Inner half of a toy robot's right shin. Positions are (backwards, height above the floor); "out" is from the robot's middle. Sizes in mm.

- Outer half: meets on a plane from 50.5 out at height 118 to 56 out at 47. Joined at (−25.5, 123), (14, 90), (−37.7, 55.8), (17.3, 67.5).
- Knee: turns on a 4 pin at (−2, 120), fixed in the thigh, whose gap starts 33.6 out.
- Knee link: pulls on a 3 pin at (12, 116), which ends 40 out; the link's side is 43 out.
- Ankle: a 4 pin at (3, 47), fixed here, which ends 21 out. The foot's bearing starts 29.4 out.
- Ankle link: runs inside, 52 to 60 out, from the thigh at (−14, 135) to the foot at (14, 49.5).
- A spring, 8 across, pushes up with 9 N at (27, 78), centred 56 out.
- A child pushes 20 N at the sole: 2.4 N m at the knee. That puts 84 N in the ankle link, which adds 0.56 N m there, so 215 N on the knee link's pin, half of it here.
- Motor leads run inside. 100,000 a year.

The link's pin is the hardest-worked spot. Its seat is about 2.5 mm long, so 107 N on a 3 mm pin presses with some 14 MPa. ABS bears that, and I can mould the seat straight into the shell.

The boss round that seat would be too weak by itself. It stands 7 mm high on the tongue's 1.8 mm wall, and the pin pushes 6.3 mm from the middle of that wall: 0.67 N m. With the wall held some 8 mm from the pin, that alone would bend to about 1.9 × 670 / (8 × 1.8²) = 49 MPa, and ABS yields at about 40. So two 1.1 mm ribs hold the boss: one runs down to the screw's boss at (14, 90), one up to the tongue's top wall. They end 0.25 mm short of its face, so that the link rubs on the boss alone. With 8 mm of the wall under it, each rib has a section modulus of some 20 mm³. One alone would be bent to 670 / 20 = 34 MPa, too near yield; two share that, at some 17 MPa each. The outer half's boss stands as free and takes the other 107 N, so I have asked its designer for two 1.1 mm ribs there too.

The half shell has a 1.8 mm wall and pulls straight sideways. At the top, a tongue enters the thigh's gap and carries a plain bore of 4.2 mm for the knee pin. At the bottom, a disc 42 mm across stands beside the foot and holds the end of the ankle pin in a blind seat, so no steel shows. Its outer face lies 15.5 mm from the robot's middle.

A 1.5 mm shelf above the spring shares the 9 N with the outer half's shelf, which covers most of the coil, as this half ends 53.6 out there. Ribs ahead of and beside the coil keep it in place.

All four screws go in from this side, where the other leg hides them. Their heads sit in 5 mm wells. A ring groove decorates the disc.

CAD program (build123d, mm):

```python
"""Right shin inner."""

import math
from collections import namedtuple
from functools import cache
from itertools import pairwise, product as every_pair
from build123d import *

def both(half):
    """A closed outline from its half (u, v, corner) on the + side; points on the centre line count once."""
    return [*half, *((-p[0], *p[1:]) for p in reversed(half) if p[0])]


def rectangle(u0, u1, v0, v1, r=0):
    return [(u0, v0, r), (u1, v0, r), (u1, v1, r), (u0, v1, r)]


def tan(angle):
    return math.tan(math.radians(angle))


FRONT, SIDE, TOP = Plane.XZ, Plane.YZ, Plane.XY
WALL, RIB = 1.8, 1.1
DRAFT, RIB_DRAFT, SHUT_DRAFT, RIDGE = 1, 0.6, 3, 4
FIT, PLAY = 0.1, 0.25  # clearance a side of what is seated, and of what moves
LEAD_IN, SNUG = 0.3, 0.02  # chamfer of seats and spigots; clearance a side of what carries a drive or its reading
KNEE = (-2, 120)
ANKLE = (3, 47)
FOOT_X = 56
SHELF_THICK = 1.5
ANKLE_SPRING, ANKLE_SPRING_Y, ANKLE_SPRING_Z = (0.8, 8, 10, 38.5), 27, (48, 78)  # wire, outside, coils, free length; how far back it stands; its seats on the foot and in the shin
KNEE_LINK, KNEE_LINK_HALF = ((9, 177.5), (12, 116)), 7  # pins in the pelvis and in the shin
LINK_PIN = 3
LEG_PIN = 4
PIN_PLAY = 0.12
SHIN_SEAM = ((50.5, 118), (FOOT_X, 47))
KNEE_X = 50
TONGUE_HALF = 16
SHIN_ROWS = [(125, -32, 12, [(20, -25), (22, -15), (21, 2), (16, 8)]),
             (116.3, -38, 18.5, [(24, -29), (25.8, -16), (24.5, 5), (18.5, 14)]),
             (96, -32.5, 29.5, [(22.5, -23.5), (26, -9), (25.5, 15), (20, 24)], [(24.5, -23.5), (28.5, -9), (28, 15), (21.5, 24)]),
             (75.5, -31.5, 34.5, [(25, -20.5), (28.5, -7), (28, 19), (23, 28.5)], [(28.5, -20.5), (32.5, -7), (32, 19), (25.5, 28.5)]),
             (55.3, -35, 37, [(30, -20.5), (32, -8), (31.5, 21), (26.5, 30.5)], [(33.5, -20.5), (35.5, -8), (35, 21), (29, 30.5)]),
             (46, -29.5, 31.5, [(26, -17), (28, -6), (27.5, 18), (23, 26)], [(29, -17), (31, -6), (30.5, 18), (25.5, 26)])]
SHIN_SIDE = [(-50, 120), (-25, 120, 3), (-15, 104.3, 9), (8, 103.5, 9), (16, 111, 3), (55, 111), (55, 53.5), (15, 53.5), (-10, 52), (-50, 52)]
SHIN_BAND = [(z, -30.3, 34, [(27.6, -18.5), (28.8, -12), (28.8, 20), (25, 28)]) for z in (58, 34)]  # the step under the shin
SHIN_ARCH = both([(0, 50.8), (18.3, 49.2, 8), (28.4, 44.6), (28.4, 36)])  # its edge follows the instep, and clears it in the stride
SHIN_BAND_SIDE = [(-40, 60), (45, 60), (45, 49.4), (0, 49.4), (-10, 41.8), (-40, 41.8)]
TONGUE = [(-23, 97), (-34, 121, 20), (-29.8, 134.5, 4), (-19, 126.8, 4), (4, 128.5, 8), (21.5, 126.5, 4), (23, 97)]
SHIN_BLOCK, SHIN_BLOCK_HALF = [(-21, 64.9), (-41, 63.3, 8), (-46.5, 50.2, 2.5), (-21, 50.2)], (10.5, 13)  # of its crown, and of its foot
ANKLE_R, ANKLE_FACE_R, ANKLE_HALF, ANKLE_GAP, ANKLE_RING = 21, 16, {1: 38, -1: 40.5}, 27, (10.6, 14.4)
Screw = namedtuple("Screw", "d length head high well boss spigot pilot seat")
BIG = Screw(2.3, 8, 4.4, 1.9, 5, 4.8, 4, 1.8, 2.8)
SPIGOT = 1.2
Closure = namedtuple("Closure", "screw spots plane way")  # the screws between two halves: spots (u, v, height at which the bosses meet), heads toward way
SHIN_SCREWS = Closure(BIG, [(-25.5, 123, 50), (14, 90, 58), (-37.7, 55.8, FOOT_X + 0.5), (17.3, 67.5, 61)], SIDE, -1)


def filleted(points, inset, h):
    """For each corner (u, v) or (u, v, radius) of an outline set in by inset: where its fillet starts, the corner, where the fillet ends, and its centre."""
    spots = [Vector(p[0], p[1], h) for p in points]
    turn = math.copysign(1, sum(a.X * b.Y - b.X * a.Y for a, b in zip(spots, spots[1:] + spots[:1])))
    ways = [(b - a).normalized() for a, b in zip(spots, spots[1:] + spots[:1])]
    corners = []
    for p, spot, u, v in zip(points, spots, ways[-1:] + ways[:-1], ways):
        bend = math.atan2(u.cross(v).Z, u.dot(v))
        spot += Vector(-u.Y - v.Y, u.X + v.X) * (turn * inset / (1 + u.dot(v)))
        r = max(p[2] - inset * math.copysign(1, bend * turn), 0.3) if p[2:] and p[2] else 0
        back = r * math.tan(abs(bend) / 2)
        corners.append((spot - u * back, spot, spot + v * back, spot - u * back + Vector(-u.Y, u.X) * math.copysign(r, bend)))
    return corners


def outline(points, inset=0.0, h=0.0, crowned=False):
    """That outline as a wire at height h; crowned makes parabolas of the long arcs."""
    corners, edges = filleted(points, inset, h), []
    for (a, spot, b, centre), (c, *_) in zip(corners, corners[1:] + corners[:1]):
        if a != b:
            edges.append(Edge.make_bezier(a, spot, b) if crowned and (a - centre).length > 8 else Edge.make_tangent_arc(a, spot - a, b))
        edges.append(Edge.make_line(b, c))
    return Wire(edges)


def stepped(points, levels, plane=TOP):
    """An outline carried through levels (height, inset), with flat sides and conical corners."""
    rings = [filleted(points, inset, h) for h, inset in levels]
    faces = [Face(outline(points, inset, h)) for h, inset in (levels[0], levels[-1])]
    for low, high in zip(rings, rings[1:]):
        for (a, s, b, c), (p, t, q, d), (e, *_), (f, *_) in zip(low, high, low[1:] + low[:1], high[1:] + high[:1]):
            faces.append(Face(Wire.make_polygon([b, e, f, q])))
            if a != b and math.hypot(c.X - d.X, c.Y - d.Y) < 1e-7:
                faces.append(Face.revolve(Edge.make_line(a, p), (a - c).get_angle(b - c), Axis(c, (a - c).cross(b - c))))
            elif a != b:
                faces.append(Face.make_surface_from_curves(Edge.make_tangent_arc(a, s - a, b), Edge.make_tangent_arc(p, t - p, q)))
    return plane * Solid(Shell(faces))


def prism(points, h0, h1, plane=TOP, inset=0.0, draft=DRAFT):
    """An outline carried from h0 to h1; it narrows on the way by the draft, or widens if that is negative."""
    if not draft:
        return Solid.extrude(plane * Face(outline(points, inset, h0)), plane.z_dir * (h1 - h0))
    return stepped(points, [(h0, inset), (h1, inset + abs(h1 - h0) * tan(draft))], plane)


def stand(plane, at, h=0.0, way=1):
    """The plane at (u, v) and height h of another, looking along it or against it."""
    return Plane(plane.from_local_coords((at[0], at[1], h)), plane.x_dir, plane.z_dir * way)


def turned(profile, plane=TOP, at=(0, 0), inset=0.0):
    """A revolve of corners (radius, height, fillet) that start and end on the axis, or close a ring."""
    solid = profile[0][0] == 0
    face = Face(outline(both(profile) if solid else profile, inset, crowned=True))
    if solid:
        face = face.split(Plane.YZ, Keep.TOP)
    return stand(plane, at).location * Rot(0, 0, 37) * Solid.revolve(Plane.XZ * face, 360, Axis.Z)


def post(at, d, h0, h1, plane=TOP, draft=0.0):
    """A round post or hole of diameter d at h0; it narrows toward h1 by the draft."""
    base, high = stand(plane, at, h0, math.copysign(1, h1 - h0)), abs(h1 - h0)
    place = base.location * Rot(0, 0, 37)
    return place * (Solid.make_cone(d / 2, d / 2 - high * tan(draft), high) if draft else Solid.make_cylinder(d / 2, high))


def socket(at, d, mouth, floor, plane=TOP, draft=RIB_DRAFT, lead=LEAD_IN):
    """A hole of diameter d at its floor, which widens by the draft and has a lead-in at its mouth."""
    way = math.copysign(1, mouth - floor)
    r = d / 2 + (abs(mouth - floor) - lead) * tan(draft)
    return turned([(0, floor), (d / 2, floor), (r, mouth - way * lead), (r + lead + 0.1, mouth + way * 0.1), (0, mouth + way * 0.1)], plane, at)


def waisted(d, h0, h1, draft=0.0):
    """A hole along z that is narrowest in its middle, with a lead-in at each end."""
    r = d / 2 + ((h1 - h0) / 2 - LEAD_IN) * tan(draft)
    middle = [(d / 2, (h0 + h1) / 2)] * bool(draft)
    return turned([(0, h0 - 0.1), (r + LEAD_IN + 0.1, h0 - 0.1), (r, h0 + LEAD_IN), *middle, (r, h1 - LEAD_IN), (r + LEAD_IN + 0.1, h1 + 0.1), (0, h1 + 0.1)])


def rib(a, b, h0, h1, plane=TOP, thick=RIB):
    """A rib from a to b, with its edge at h0; it thickens toward its root at h1."""
    side = Vector(a[1] - b[1], b[0] - a[0]).normalized() * (thick / 2)
    return prism([(p[0] + s * side.X, p[1] + s * side.Y) for p, s in ((a, 1), (a, -1), (b, -1), (b, 1))], h0, h1, plane, draft=-RIB_DRAFT)


def poles(points):
    """Of the Bezier curve that passes two to five points at even steps."""
    weights = {2: [], 3: [(-1 / 2, 2, -1 / 2)], 4: [(-5 / 6, 3, -3 / 2, 1 / 3), (1 / 3, -3 / 2, 3, -5 / 6)],
               5: [(-13 / 12, 4, -3, 4 / 3, -1 / 4), (13 / 18, -32 / 9, 20 / 3, -32 / 9, 13 / 18), (-1 / 4, 4 / 3, -3, 4, -13 / 12)]}[len(points)]
    return [points[0], *(sum((p * w for p, w in zip(points, row)), Vector()) for row in weights), points[-1]]


def facets(net, along, around):
    """The crowned faces of a net, each with the numbers of its rings and of its corners, and the outlines of its two ends."""
    spans = lambda marks: [range(a, b + 1) for a, b in pairwise(k for k, mark in enumerate(marks) if mark == "|")]
    curve = lambda ring, corners: poles([ring[j % len(ring)] for j in corners])
    faces = [(Face.make_bezier_surface([poles(column) for column in zip(*(curve(net[i], corners) for i in rings))]), rings, corners) for rings in spans(along) for corners in spans(around + "|")]
    return faces, [Wire([Edge.make_bezier(*curve(ring, corners)) for corners in spans(around + "|")]) for ring in (net[0], net[-1])]


def faceted(rings, along, around, inset=0.0, plane=TOP, seam=None):
    """A body through rings of corners (u, v, h), set in by inset. along and around have a | for each ring and corner that is a crisp edge, and a dot for each that is smooth."""
    net = [[Vector(p) for p in ring] for ring in rings]
    if inset:
        rise = Vector(0, 0, math.copysign(1, net[-1][0].Z - net[0][0].Z))
        turn = math.copysign(1, sum(a.cross(b).dot(rise) for a, b in pairwise(net[0] + net[0][:1])))
        normals = {(i, j): [rise * {0: -1, len(net) - 1: 1}.get(i, 0)] for i, j in every_pair(range(len(net)), range(len(around)))}
        for face, rows, corners in facets(net, along, around)[0]:
            for i, j in every_pair(rows, corners):
                normals[i, j % len(around)].append(face.normal_at(corners.index(j) / (len(corners) - 1), rows.index(i) / (len(rows) - 1)) * turn)
        for (i, j), (end, *sides) in normals.items():
            mitre = end
            for _ in range(25):
                mitre += sum((n * (1 - mitre.dot(n)) for n in sides), Vector()) / len(sides)
                mitre += end * (1 - mitre.dot(end))
            moved = net[i][j] - mitre * inset
            if seam and abs(net[i][j].X - seam_x(seam, net[i][j].Z)) < 1e-6:
                moved.X = seam_x(seam, moved.Z)
            net[i][j] = moved
    faces, ends = facets(net, along, around)
    return plane * Solid(Shell([*(face for face, *_ in faces), *map(Face, ends)]))


def seam_x(seam, z):
    (x0, z0), (x1, z1) = seam
    return x0 + (x1 - x0) * (z - z0) / (z1 - z0)


def limb(rows, along, t, seam=((0, 0), (0, 1))):
    """A limb through rows of (z, front, back, outer side, inner side if it differs). A side has four edges (distance from the seam, y), from the front to the back."""
    def half(front, back, side):
        (a, b, c, d), lean = side, tan(RIDGE) / 4
        return [(a[0] / 2, (3 * front + a[1]) / 4 + a[0] * lean), a, b, ((b[0] + c[0]) / 2 + (c[1] - b[1]) / 40, (b[1] + c[1]) / 2), c, d, (d[0] / 2, (3 * back + d[1]) / 4 - d[0] * lean)]

    rings = [[(seam_x(seam, z) + u, y, z) for u, y in ((0, front), *half(front, back, sides[0]), (0, back), *((-u, y) for u, y in reversed(half(front, back, sides[-1]))))] for z, front, back, *sides in rows]
    return faceted(rings, along, "|.||.||." * 2, t, TOP, seam)


def one(*solids):
    return solids[0].fuse(*solids[1:]) if solids[1:] else solids[0]


def block(u0, u1, v0, v1, h0, h1, plane=TOP, draft=0.0, r=0):
    return prism(rectangle(u0, u1, v0, v1, r), h0, h1, plane, draft=draft)


def halved(solid, seam, side):
    return solid.split(seam, Keep.TOP if side > 0 else Keep.BOTTOM)


def hollowed(skin, room, inside, seam, side):
    """The half shell on that side of the seam, with the ribs and bosses that stand in its room."""
    return halved(skin, seam, side) - room.cut(*inside)


def depth_to(room, at, h, way, plane):
    """How deep a room is from height h."""
    start = stand(plane, at, h, way)
    hits = [(p - start.origin).dot(start.z_dir) for p, _ in room.find_intersection_points(Axis(start.origin, start.z_dir))]
    return min(d for d in hits if d > 1)


def bosses(closure, side):
    screw, spots, plane, way = closure
    return [post(p, screw.well + 2.2 if side == way else screw.boss, p[2] or -side * 3, p[2] + side * 60, plane, -RIB_DRAFT) for p in spots]


def stubs(closure, seam):
    """What the bosses of the half with the heads stand out over its seam."""
    return [stub for boss, p in zip(bosses(closure, closure.way), closure.spots) if p[2] and (stub := halved(boss, seam, -closure.way))]


def spigots(closure):
    screw, spots, plane, way = closure
    profile = (0, -0.8), (screw.spigot / 2, -0.8), (screw.spigot / 2, SPIGOT - LEAD_IN), (screw.spigot / 2 - LEAD_IN, SPIGOT), (0, SPIGOT)
    return [turned([(r, p[2] + way * h) for r, h in profile], plane, p) for p in spots]


def wells(closure, more=0.0):
    screw, spots, plane, way = closure
    return [post(p, screw.well + 2 * more, p[2] + way * (screw.seat - more), p[2] + way * 70, plane, -RIB_DRAFT) for p in spots]


def screw_holes(closure, side, room):
    """Socket, clearance hole and well in the half with the heads; in the other, pilot holes cored down to the wall."""
    screw, spots, plane, way = closure
    if side == way:
        sockets = [socket(p, screw.spigot + 2 * FIT, p[2], p[2] + way * SPIGOT, plane, 0) for p in spots]
        return [*wells(closure), *sockets, *(post(p, screw.d + 0.3, p[2], p[2] + way * 4, plane) for p in spots)]
    least = screw.length - screw.seat + 0.7
    return [post(p, screw.pilot + 0.06, p[2] + way * 2, p[2] - way * min(max(depth_to(room, p, p[2], side, plane) - 0.4, least), 9 * screw.pilot), plane, 0.55) for p in spots]


def half_shell(skin, room, seam, side, closure, inside=()):
    """A half shell with its bosses and ribs, ready for its openings."""
    with BuildPart() as half:
        add(hollowed(skin, room, [*inside, *bosses(closure, side)], seam, side))
        if joined := stubs(closure, seam) if side == closure.way else spigots(closure):
            add(joined)
        add(screw_holes(closure, side, room), mode=Mode.SUBTRACT)
    return half.part


def slanted(seam):
    (x0, z0), (x1, z1) = seam
    return Plane((x0, 0, z0), (0, 1, 0), (z0 - z1, 0, x1 - x0))


def ring_groove(radii, face, side, at):
    inner, outer = radii
    return turned([(inner, face + side), (outer, face + side), (outer - 0.6, face - side * 0.5), (inner + 0.6, face - side * 0.5)], SIDE, at)


def seated(at, play, way):
    """The middle of a bore with that play, whose pin stands at its true place when the leg's load presses it up (1) or down (-1)."""
    return at[0], at[1] - way * (play - SNUG) / 2


def pin_boss(at, d, mouth, side):
    return post(at, d + 3.2, mouth, mouth + side * 45, SIDE, -RIB_DRAFT)


def pin_seat(at, d, mouth, end, way, room):
    """The blind seat of a pin's end, which presses that way, and the boss's core beyond it."""
    side = math.copysign(1, end - mouth)
    deep = min(depth_to(room, at, mouth, side, SIDE) - 0.2, 8 * d)
    return [socket(seated(at, PIN_PLAY, way), d + PIN_PLAY, mouth, end + side * FIT, SIDE)] + [post(at, d - 0.7, end - side, mouth + side * deep, SIDE, RIB_DRAFT)] * (deep > abs(end - mouth) + 1)


def shin_band(t, side):
    return limb(SHIN_BAND, "||", t, ((FOOT_X, 0), (FOOT_X, 1))) & prism(SHIN_BAND_SIDE, FOOT_X - side * 5, FOOT_X + side * 35, SIDE, 0, SHUT_DRAFT)


def shin_arch():
    return Pos(FOOT_X, 0, 0) * prism(SHIN_ARCH, 0, 40, FRONT, draft=0)


@cache
def shin_skin(t, side):
    body = limb(SHIN_ROWS, "||..||", t, SHIN_SEAM) & prism(SHIN_SIDE, 53 - side * 7, 53 + side * 45, SIDE, t)
    band = shin_band(t, side) if t else shin_band(t, side) - shin_arch()
    tongue = stepped(TONGUE, [(KNEE_X - side * 4, t), (KNEE_X + side * (TONGUE_HALF - 1.5 - t / 2), t + 1.1), (KNEE_X + side * (TONGUE_HALF - t), t / 2 + 2.3)], SIDE)
    crown, foot = SHIN_BLOCK_HALF
    nose = stepped(SHIN_BLOCK, [(FOOT_X - side * 4, t), (FOOT_X + side * (crown - t / 3), t + 0.3), (FOOT_X + side * (foot - t), t * 0.6 + 2.2)], SIDE)
    start = FOOT_X + side * (ANKLE_GAP - 5 - 2 * t)
    disc = turned([(0, start), (ANKLE_R + 0.2, start), (ANKLE_R, FOOT_X + side * (ANKLE_HALF[side] - 7.5), 4), (ANKLE_FACE_R, FOOT_X + side * ANKLE_HALF[side], 2), (0, FOOT_X + side * ANKLE_HALF[side])], SIDE, ANKLE, t)
    return one(body, band, tongue, nose, disc)


def shin_openings(side):
    """For the links at the top, and for the instep between the ankle discs."""
    top = block(-20.5, 15.8, 119, 135, KNEE_X - side * 6, KNEE_X + side * 9 + 1.6, SIDE, SHUT_DRAFT)
    return [top, post(ANKLE, 2 * ANKLE_R + 0.8, FOOT_X + side * ANKLE_GAP, FOOT_X - side * 6, SIDE, -SHUT_DRAFT) & block(-30, 35, 15, 57, FOOT_X - side * 8, FOOT_X + side * 40, SIDE, DRAFT)]


def ankle_spring_cup(side):
    """A shelf, and ribs ahead of and beside the spring; the shin's wall is behind it."""
    reach, z, root = ANKLE_SPRING[1] / 2 + 0.4, ANKLE_SPRING_Z[1] + SHELF_THICK / 2 + FIT, FOOT_X + side * 45
    front = ANKLE_SPRING_Y - reach - 1.6  # with room for its lean in the stride
    return [rib((front - 1.8, z), (45, z), FOOT_X - side * 5, root, SIDE, SHELF_THICK), rib((front, z), (front, z - 4), FOOT_X - side * 5, root, SIDE, 1.4),
            rib((ANKLE_SPRING_Y, z), (ANKLE_SPRING_Y, z - 4), FOOT_X + side * reach, root, SIDE)]


@cache
def shin_half(side):
    room, face = shin_skin(WALL, side), FOOT_X + side * ANKLE_HALF[side]
    pins = [(KNEE_LINK[1], LINK_PIN, KNEE_X + side * (KNEE_LINK_HALF + PLAY), KNEE_X + side * 10, 1), (ANKLE, LEG_PIN, FOOT_X + side * (ANKLE_GAP - 0.2), FOOT_X + side * 35, 1)]
    inside = [pin_boss(*pin[:3], side) for pin in pins] + [pin_boss(KNEE, LEG_PIN, KNEE_X + side * 11, side)] + [post(SHIN_SCREWS.spots[2], 8.6, FOOT_X + 2, 30, SIDE, -RIB_DRAFT)] * (side < 0)
    if side < 0:  # ribs that hold the link pin's boss: down to a screw's boss, and up to the tongue's top wall
        y, z = KNEE_LINK[1]
        inside += [rib((y, z), end, pins[0][2] + side * PLAY, FOOT_X + side * 45, SIDE) for end in (SHIN_SCREWS.spots[1], (y, z + 10))]
    bore = stand(SIDE, seated(KNEE, 2 * FIT, -1), KNEE_X, side).location * waisted(LEG_PIN + 2 * FIT, 11, TONGUE_HALF)
    with BuildPart() as shell:
        add(half_shell(shin_skin(0, side), room.fuse(*shin_openings(side)), slanted(SHIN_SEAM), side, SHIN_SCREWS, inside + ankle_spring_cup(side)))
        add([bore, *(hole for pin in pins for hole in pin_seat(*pin, room))], mode=Mode.SUBTRACT)
        add(ring_groove(ANKLE_RING, face, side, ANKLE), mode=Mode.SUBTRACT)
    return shell.part


part = shin_half(-1)

with BuildPart() as other_hand:
    add(part)
    mirror(about=Plane.YZ, mode=Mode.REPLACE)

result = other_hand.part
```
